The trash frame ahead of a planter unit pivots between two side plates. This one also holds the pin that sets its height.

Datum: pivot axis; forward and up are positive.
- M16 pivot bolt at the datum.
- Faceplate: its front face stands 26 mm forward, lower edge 70 mm up. The side plate must be fixed to it for good.
- Setting pin, 12 mm, pushed in by hand, at radius and angle above forward: 93.5 mm at 25, 15, 5.5, −10, −23°; 75.5 at 20, 8, −12, −26°; 62.5 at −32°; 57 at 11, −16°; 51 at −42°.
- M12 bolts for a second pin plate at (43, 79) and (103, −45).
- Load: 800 N rearward, up to 182 mm below the pivot.

Mud and weather; 400 a year.

All the features lie in one plane, so this is a laser-cut plate, 12 mm mild steel, which welds readily to the faceplate. Its rear edge above the pivot meets the faceplate from 70 to 157 mm up, an 87 mm joint. Even if this plate took all the drag, the moment there is 800 × 295 = 236 N m. Two 6 mm fillets carry that at about 22 MPa.

The pin holes are 13 mm, so a dirty 12 mm pin still goes in by hand; the M12 bolts use the same size. Several rows at different radii fit thirteen pin holes into a small plate. The closest holes still leave only about 2 mm of metal between them, too thin to burn cleanly, so they are drilled. A pin in the innermost hole, 51 mm out, lies under a sloping edge of the frame's arm, which pushes on it along a line only about 27 mm from the pivot. It takes up to 800 × 182 / 27 = 5.4 kN, or 5400 / (12 × 12) = 38 MPa in the hole, which is small for that plate. The outline follows the holes, with rounded corners, and the welded piece is powder coated.

CAD program (OpenSCAD, mm):

```openscad
// Near side plate, from its pivot axis. x runs rearward, so forward is negative and angles count from the rear; y is up.

$fn = 96;

MOUNT_X = -26;
SIDE_T = 12;
SPACERS = [[-43, 79], [-103, -45]];
PIVOT_HOLE = 16.5;
SETTING_D = 13;  // for the bent pin and the M12 spacer bolts, ISO 273 fine
SETTINGS = [  // [radius, angles]
    [93.5, [155, 165, 174.5, 190, 203]],
    [75.5, [160, 172, 192, 206]],
    [62.5, [212]],
    [57, [169, 196]],
    [51, [222]]
];
eps = 0.1;

function around(radius, angle, centre = [0, 0]) = centre + radius * [cos(angle), sin(angle)];

SETTING_HOLES = [for (s = SETTINGS) for (a = s[1]) around(s[0], a)];

function xy(c) = [c[0], c[1]];

// Points of the arc that rounds the corner at p, on the way from a to b.
function rounded(a, p, b, radius) =
    let (
        along = (p - a) / norm(p - a),
        turn = atan2(cross(p - a, b - p), (p - a) * (b - p)),
        side = sign(turn) * [-along[1], along[0]],
        centre = p - along * radius * tan(abs(turn) / 2) + side * radius,
        start = atan2(-side[1], -side[0]),
        steps = ceil($fn * abs(turn) / 360)
    )
    [for (i = [0:steps]) around(radius, start + turn * i / steps, centre)];

// A plate with a polygon of corners [x, y] or, where rounded, [x, y, radius].
module outline(corners, thickness) {
    n = len(corners);
    linear_extrude(thickness)
        polygon([
            for (i = [0:n - 1])
                let (c = corners[i])
                each len(c) > 2
                    ? rounded(xy(corners[(i + n - 1) % n]), xy(c), xy(corners[(i + 1) % n]), c[2])
                    : [c]
        ]);
}

module holes(d, centres) {
    for (c = centres)
        translate([c[0], c[1], -eps])
            cylinder(d = d, h = SIDE_T + 2 * eps);
}

SIDE_PLATE = [
    [MOUNT_X, 157], [-38, 157, 3], [-58, 119, 3], [-49, 101, 18], [-63, 84, 18], [-76, 81, 3], [-98, 39, 30], [-119, -60, 14],
    [-31, -50, 25], [20, -16, 22], [20, 25, 22], [MOUNT_X, 36, 12]
];

difference() {
    outline(SIDE_PLATE, SIDE_T);
    holes(PIVOT_HOLE, [[0, 0]]);
    holes(SETTING_D, concat(SPACERS, SETTING_HOLES));
}
```
